Each of four power transistors and rectifiers in a mains supply has a live metal back that must give its heat to an earthed aluminium pad. We need a cover that insulates it and passes the heat.

Measured from the lower end of the body, where the leads leave, the body is 15.9 wide, 21 long and 5 thick. A 3.6 hole at 14.8 runs through to the live back. Three leads at 5.45 pitch point down to the board, which is 4.3 below the body.

The pad touches about 240 mm² of the back and runs 1.9 below the body. An earthed steel bar presses on the front with 210 N, and its end tab stands 0.6 from one side of the body.

Each device gives up to about 10 W and reaches 120 °C. Allow 15 K across the cover, and 3 mm of creepage from the back to the pad. It goes on by hand after soldering. 400,000 a year.

Heat wants a thin cover and creepage wants a long one, so this is a thin pocket that runs on past the body. It is moulded in ceramic-filled silicone of 1.5 W/mK, which stands 120 °C and yields enough to fill small gaps under the clamp.

The wall over the back is 0.5 mm, squeezed to 0.45. At 10 W the drop is 10 x 0.00045 / (1.5 x 0.00024) = 12.5 K, inside the 15 allowed. A 1 mm wall would double it and fail.

The skirt reaches 3.3 below the body. Current creeping from the live back must go down its inside and round the edge before it meets the pad. The skirt still ends 1 mm above the board.

The pocket also covers the sides, because the bar's earthed tab stands 0.6 from the body, too near its live back. The far end is closed, and only the leads' end is open.

The pocket is 15.8 wide for a 15.9 body, so it stretches on and grips until the clamp is fitted.

The part in FreeCAD (millimetres):

```python
"""Device cap. Stretched over a TO-247, it leaves only the leads bare.

The origin is on the body's live back, midway along its length and width:
the leads point toward -y, the body's lower end is at y = -10.5, and z runs from the back to the front.
"""

import FreeCAD as App
import Part
from FreeCAD import Vector

DEVICE = (15.9, 21, 5)
CAP_T = 0.5
CAP_GRIP = 0.1
CAP_SKIRT = 3.3

width = DEVICE[0] + 2 * CAP_T
length = DEVICE[1] + CAP_SKIRT
front = -DEVICE[1] / 2 - CAP_SKIRT

cap = Part.makeBox(width, length + CAP_T, DEVICE[2] + 2 * CAP_T, Vector(-width / 2, front, -CAP_T))
long_edges = [e for e in cap.Edges if e.BoundBox.YLength > length]
cap = cap.makeFillet(CAP_T, long_edges)

pocket_width = DEVICE[0] - CAP_GRIP
pocket = Part.makeBox(pocket_width, length, DEVICE[2], Vector(-pocket_width / 2, front, 0))

result = cap.cut(pocket)
Part.show(result)
```
